This plate is the floor of a spraying drone's hub. From its centre six arms leave every 60° from +x. Each has clamps at radii of 118 and 190 mm, with M3 screws 20 mm either side, and an M5 bolt at 118. Legs take M3 screws at ±8 mm about (±131.2, ±82), canopy posts one each at (0, ±183.7).

A board takes six M3 at radius 55, from 30°; a fuse two at (±14, −93); a sensor two at (75, −35) and (75, −21). 25 mm lead grommets sit at (±165, −40) and (165, 42), a 12 mm socket at (102, −60), a 6 mm aerial at (135, 118). The canopy's inside is a hexagon 195 mm from centre to flats, with 52 mm wide lobes reaching 229 mm at the arms. Each arm lifts up to 110 N at 702 mm. Spray must stay out; 300 a year.

The plate must spread arm and leg loads at little mass and close the hub from below. I use 2 mm carbon-epoxy plate, quasi-isotropic because the arms pull in six directions. It is routed from cured sheet, which needs no tool at 300 a year.

The outline follows the canopy's lobed hexagon: 190 mm to the flats and 224 mm to the lobes, with 6 mm corners. That leaves about 5 mm all round for a sponge seal, which the canopy squeezes.

There is no central opening and there are no lightening holes, since each would let spray in. Every hole carries a screw, a grommet, the socket or the aerial. M3 holes are 3.4 mm and the M5 holes 5.5 mm, so that all the screws go in easily. These holes place the clamps, and so the arms: 0.2 mm of play each way at clamps 72 mm apart lets a motor at 702 mm sit up to 3 mm aside, which leaves its thrust upright. The socket and aerial holes have 0.5 mm of play.

The model, in CadQuery:

```python
"""Lower hub plate."""

import math
import cadquery as cq

Z = cq.Vector(0, 0, 1)
SIDES = (1, -1)
CLEAR = {2.5: 2.9, 3: 3.4, 4: 4.5, 5: 5.5}
ARM_Z = 505
PLATE_T = 2
HUB_GAP = 40  # between the plates
HUB_FLOOR = ARM_Z - HUB_GAP / 2
HUB_UNDER = HUB_FLOOR - PLATE_T
PLATE_INSET = 7
CLAMP_RS = (118, 190)
CLAMP_SCREW_Y = 20
LEAD_GROMMETS = [(165, -40), (-165, -40), (165, 42)]
LEAD_GROMMET_D = 25
SENSOR_AT = (75, -28)
SENSOR_SCREW_Y = 7
SENSOR_SCREWS = [(SENSOR_AT[0], SENSOR_AT[1] + s * SENSOR_SCREW_Y) for s in SIDES]
PUMP_SOCKET_AT, PUMP_SOCKET_D = (102, -60), 12
AERIAL_AT, AERIAL_D = (135, 118), 6
FUSE_Y = -76
FUSE_SCREWS = [(s * 14, FUSE_Y - 17) for s in SIDES]
BOARD_SCREW_R = 55
CANOPY_Z = 481
CANOPY_SIDE, CANOPY_SIDE_HALF, CANOPY_LOBE, CANOPY_LOBE_HALF = 197, 72, 231, 27
CANOPY_WALL = 1.5
CANOPY_DRAFT = 3
CANOPY_LEAN = math.tan(math.radians(CANOPY_DRAFT))
NOTCH_Z = ARM_Z - CANOPY_Z
POST_FACE = CANOPY_SIDE - CANOPY_WALL - NOTCH_Z * CANOPY_LEAN
POST_SCREW = 10.5
SKID_X = 291
LEG_Y = 82
LEG_LEAN = 19
FOAM_D = 38
SKID_Z = FOAM_D / 2
SEAT_X = SKID_X - (HUB_UNDER - SKID_Z) * math.tan(math.radians(LEG_LEAN))
SEAT_SCREWS = [(sx * 8, sy * 8) for sx in SIDES for sy in SIDES]


def polar(r, degrees):
    return r * math.cos(math.radians(degrees)), r * math.sin(math.radians(degrees))


def turned(x, y, degrees):
    """The point (x, y) turned about the hub's axis."""
    c, s = polar(1, degrees)
    return x * c - y * s, x * s + y * c


CLAMP_SCREWS = [turned(r, s * CLAMP_SCREW_Y, 60 * k) for k in range(6) for r in CLAMP_RS for s in SIDES]
ROOT_BOLTS = [polar(CLAMP_RS[0], 60 * k) for k in range(6)]
SEATS = [(sx * SEAT_X, sy * LEG_Y) for sx in SIDES for sy in SIDES]
POST_SCREWS = [(0, s * (POST_FACE - POST_SCREW)) for s in SIDES]
BOARD_SCREWS = [polar(BOARD_SCREW_R, 30 + 60 * k) for k in range(6)]


def hub_corners(inset):
    """The lobed hexagon of the canopy's rim, moved inward."""
    corners = []
    for k in range(6):
        corners += [cq.Vector(*turned(CANOPY_LOBE, s * CANOPY_LOBE_HALF, 60 * k)) for s in (-1, 1)]
        corners += [cq.Vector(*turned(CANOPY_SIDE, s * CANOPY_SIDE_HALF, 60 * k + 30)) for s in (-1, 1)]
    inward = [Z.cross(b - a).normalized() for a, b in zip(corners, corners[1:] + corners[:1])]
    moved = [p + (m + n) * (inset / (1 + m.dot(n))) for p, m, n in zip(corners, inward[-1:] + inward[:-1], inward)]
    return [(p.x, p.y) for p in moved]


screws = CLAMP_SCREWS + POST_SCREWS
screws += [(u + x, v + y) for u, v in SEATS for x, y in SEAT_SCREWS]
screws += BOARD_SCREWS + FUSE_SCREWS + SENSOR_SCREWS

holes = [
    (screws, CLEAR[3]),
    (ROOT_BOLTS, CLEAR[5]),
    (LEAD_GROMMETS, LEAD_GROMMET_D),
    ([PUMP_SOCKET_AT], PUMP_SOCKET_D + 0.5),
    ([AERIAL_AT], AERIAL_D + 0.5),
]

result = (
    cq.Workplane("XY")
    .polyline(hub_corners(PLATE_INSET))
    .close()
    .extrude(PLATE_T)
    .edges("|Z")
    .fillet(6)
)
for points, d in holes:
    result = result.cut(cq.Workplane("XY").pushPoints(points).circle(d / 2).extrude(PLATE_T))
```
